Three status lamps on a gauge's circuit board must be visible at the surface of its cover. Each needs a small part to carry the light up.

Measure down from the cover's outer face. The cover is 1.5 mm thick there, with a 3.0 mm round hole. The circuit board's top is 9.4 mm down, with a lamp up to 1.5 mm high centred under the hole. The nearest neighbour, a connector flange, is 4.8 mm from the hole's axis. The part is fitted from inside before the cover goes on. It should end flush outside and must not touch the lamp.

There is no load beyond a fingertip, and the room is at 5 to 50 °C. With three in each gauge, we need 12,000 a year.

Clear polycarbonate carries the light and, at 12,000 a year, is cheapest moulded.

The shank is 2.8 mm across, which leaves 0.1 mm all round for glue in the 3.0 mm hole. It is 1.5 mm long, so its end lies flush with the cover, and a 0.15 mm chamfer helps it into the hole. A collar 4.4 mm across and 1.2 mm thick stops against the inside of the cover. It sets the height without a fixture and gives the glue a second face, which helps against a fingertip.

Below, the stem reaches 6 mm down from the cover's inner face. It ends 1.9 mm above the board, 0.4 mm clear of the tallest lamp, so little light escapes sideways. The stem narrows by 1° a side to 2.6 mm, so that it leaves the mould.

CAD program (OpenSCAD, mm):

```openscad
// Light guide. z = 0 is the cover's inner face, 1.5 mm below its outer face; z points outward.

$fn = 96;

cap_wall = 1.5;
draft = 1;
lamp_d = 3;
guide_d = lamp_d - 0.2;
guide_collar_d = 4.4;
guide_collar = 1.2;
guide_drop = 6;
guide_chamfer = 0.15;

module guide() {
    rotate_extrude()
        polygon([
            [0, -guide_drop],
            [guide_d / 2 - guide_drop * tan(draft), -guide_drop],
            [guide_d / 2 - guide_collar * tan(draft), -guide_collar],
            [guide_collar_d / 2, -guide_collar],
            [guide_collar_d / 2, 0],
            [guide_d / 2, 0],
            [guide_d / 2, cap_wall - guide_chamfer],
            [guide_d / 2 - guide_chamfer, cap_wall],
            [0, cap_wall]
        ]);
}

guide();
```
